Turning a handwheel clockwise must push a lathe tailstock's quill out by 40 mm, and winding it fully back must push the centre out of its taper. From the rear end of the quill's barrel, forward positive, the quill's 24 mm long M12 thread lies at 25 to 49 mm when retracted, with a 13.2 mm bore ahead of it, and the centre's shank then ends at 91 mm. The barrel's bore is 25 mm; behind it come a brass cap, 15 mm thick with a 10 mm bore, and the handwheel's hub, 25 mm long with a 10 mm bore and a set screw 8 mm from its front. Thrust reaches 2,400 N, the screw may have 0.5 mm of end play at most, and ten are made a year.

A right-hand thread would draw the quill in when the wheel turns clockwise, so the M12 thread is left-handed. The screw reaches 91 mm forward. There it still fills the quill's thread at full stroke, which ends at 89 mm, and it meets the shank as the quill comes home, so winding further ejects the centre. A 22 mm collar, 8 mm long, turns in the barrel's end and takes the thrust on the brass cap: 2,400 N on 302 mm² is 8 MPa. The wheel's hub on the cap's other side stops the screw from moving forward, with 0.2 mm of play. The journal is 9.96 mm across with a flat, 1 mm deep, for the set screw. It is turned from C45, the thread first on the centre, then the journal.

CAD program (build123d, mm):

```python
"""Feed screw. Left-handed, so that the handwheel feeds the quill out clockwise.

Its axis is z: the barrel's rear end lies at z = 40, and forward is toward -z.
"""

from build123d import *

LEAD_IN = 0.5
UPRIGHT_T = 20
UPRIGHT_YS = (-90, 10)
BARREL_FLANGE_T = 10
END_CAP_T = 15
BARREL_Y1 = UPRIGHT_YS[1] + UPRIGHT_T + BARREL_FLANGE_T
QUILL_Y0 = -115
SHANK_L = 64
FEED_Y0, FEED_COLLAR_L, FEED_JOURNAL, FEED_Y1 = QUILL_Y0 + SHANK_L, 8, 10, 80


def block(x0, x1, y0, y1, z0, z1, mode=Mode.ADD):
    with Locations(((x0 + x1) / 2, (y0 + y1) / 2, (z0 + z1) / 2)):
        Box(abs(x1 - x0), abs(y1 - y0), abs(z1 - z0), mode=mode)


def outline(points, radius=0):
    """A polygon with its corners rounded."""
    face = Face(Wire.make_polygon(points))
    face = face if face.normal_at().Z > 0 else -face
    return face.fillet_2d(radius, face.vertices()) if radius else face


def turn(profile, mode=Mode.ADD):
    """Revolves (diameter, z) points about z."""
    revolve(Plane.XZ * outline([(d / 2, z) for d, z in profile]), Axis.Z, mode=mode)


FEED_THREAD = [(10, FEED_Y0), (12, FEED_Y0 + 1), (12, BARREL_Y1 - FEED_COLLAR_L), (22, BARREL_Y1 - FEED_COLLAR_L)]
FEED_END = [(22, BARREL_Y1), (FEED_JOURNAL - 0.04, BARREL_Y1), (FEED_JOURNAL - 0.04, FEED_Y1 - LEAD_IN), (FEED_JOURNAL - 1.04, FEED_Y1)]
WHEEL_Y = BARREL_Y1 + END_CAP_T + 0.2
WHEEL_SCREW_Y, FEED_FLAT = WHEEL_Y + 8, 4

with BuildPart() as screw:
    turn([(0, FEED_Y0), *FEED_THREAD, *FEED_END, (0, FEED_Y1)])
    block(FEED_FLAT, FEED_JOURNAL, -FEED_JOURNAL, FEED_JOURNAL, WHEEL_SCREW_Y - 4, WHEEL_SCREW_Y + 4, Mode.SUBTRACT)

result = screw.part
```
